The flight controller of a camera drone needs the lower half of an enclosure, which keeps dust and loose wires off the underside of its board and rests on a soft foam pad of 34 x 42 mm. Taking the middle of the joint with the lid as datum, the lid's outline is 38 x 46 mm with 3 mm corners, and the board, 34 x 42 x 1 mm, lies with its underside in the joint plane and has 2.4 mm holes at (-13.3, -17.3) and (13.3, 17.3). Parts under the board need 3 mm of height, the foam may start up to 6 mm below the joint, the air inside the craft can be well above 40 °C, and 10,000 are needed a year.

The case carries little more than the board's own weight, so ABS is strong enough, and at this volume a mould pays. It is a shallow cup, 5 mm deep with 1.4 mm walls and floor, which leaves 3.6 mm under the board.

Two bosses, 4.4 mm across, rise to the joint plane under the board's holes. The board rests on them, and the lid can clamp it from above. Their 1.75 mm pilot holes suit 2.2 mm thread-forming screws. They run right through the floor, so each core pin shuts off against the other half of the mould.

The sides lean by 1 degree to leave the mould. The lower edge is rounded by 2.1 mm outside and 0.7 mm inside, which keeps the wall even round the bend. The underside stays flat for the foam.

The part in FreeCAD (millimetres):

```python
"""Controller case."""

import math
import FreeCAD as App
import Part
from FreeCAD import Vector

DRAFT = 1
CASE_ROUND = 0.7
PILOT = 1.75
BOSS = 4.4
CONTROLLER_SIZE = (38, 46, 13)
CONTROLLER_SPLIT = 5
CONTROLLER_SCREWS = [(-13.3, -17.3), (13.3, 17.3)]
CASE_WALL = 1.4


def tan(degrees):
    return math.tan(math.radians(degrees))


def post(at, d, start, end, draft=0.0):
    """A boss, pin or hole, d across at start, that narrows by the draft on its way to end."""
    base = Vector(*at, start)
    direction = Vector(0, 0, math.copysign(1, end - start))
    length = abs(end - start)
    if not draft:
        return Part.makeCylinder(d / 2, length, base, direction)
    return Part.makeCone(d / 2, d / 2 - length * tan(draft), length, base, direction)


def rounded_rectangle(width, length, radius, z):
    """A wire around the z axis, at height z."""
    x, y = width / 2 - radius, length / 2 - radius
    arcs = []
    for i, (cx, cy) in enumerate([(x, y), (-x, y), (-x, -y), (x, -y)]):
        circle = Part.Circle(Vector(cx, cy, z), Vector(0, 0, 1), radius)
        arcs.append(Part.Arc(circle, i * math.pi / 2, (i + 1) * math.pi / 2))
    edges = []
    for i, arc in enumerate(arcs):
        following = arcs[(i + 1) % 4]
        edges.append(arc.toShape())
        edges.append(Part.LineSegment(arc.EndPoint, following.StartPoint).toShape())
    return Part.Wire(edges)


def controller_body(height, way, depth):
    """A half of the flight controller's case as a solid, that far under its skin, with its rim at z = 0."""
    width, length = CONTROLLER_SIZE[:2]
    width, length, radius = width - 2 * depth, length - 2 * depth, 3 - depth
    end = way * (height - depth)
    inset = (height - depth) * tan(DRAFT)
    rim = rounded_rectangle(width, length, radius, 0)
    floor = rounded_rectangle(width - 2 * inset, length - 2 * inset, radius - inset, end)
    body = Part.makeLoft([rim, floor], True, True)
    edges = [e for e in body.Edges if abs(e.CenterOfMass.z - end) < 1e-4]
    return body.makeFillet(CASE_ROUND + CASE_WALL - depth, edges)


def controller_cup(height, way):
    return controller_body(height, way, 0).cut(controller_body(height, way, CASE_WALL))


case = controller_cup(CONTROLLER_SPLIT, -1)
case = case.fuse([post(at, BOSS, 0, 0.5 - CONTROLLER_SPLIT, -DRAFT) for at in CONTROLLER_SCREWS])
case = case.cut([post(at, PILOT, 0, -CONTROLLER_SPLIT) for at in CONTROLLER_SCREWS])

result = case.removeSplitter()
Part.show(result)
```
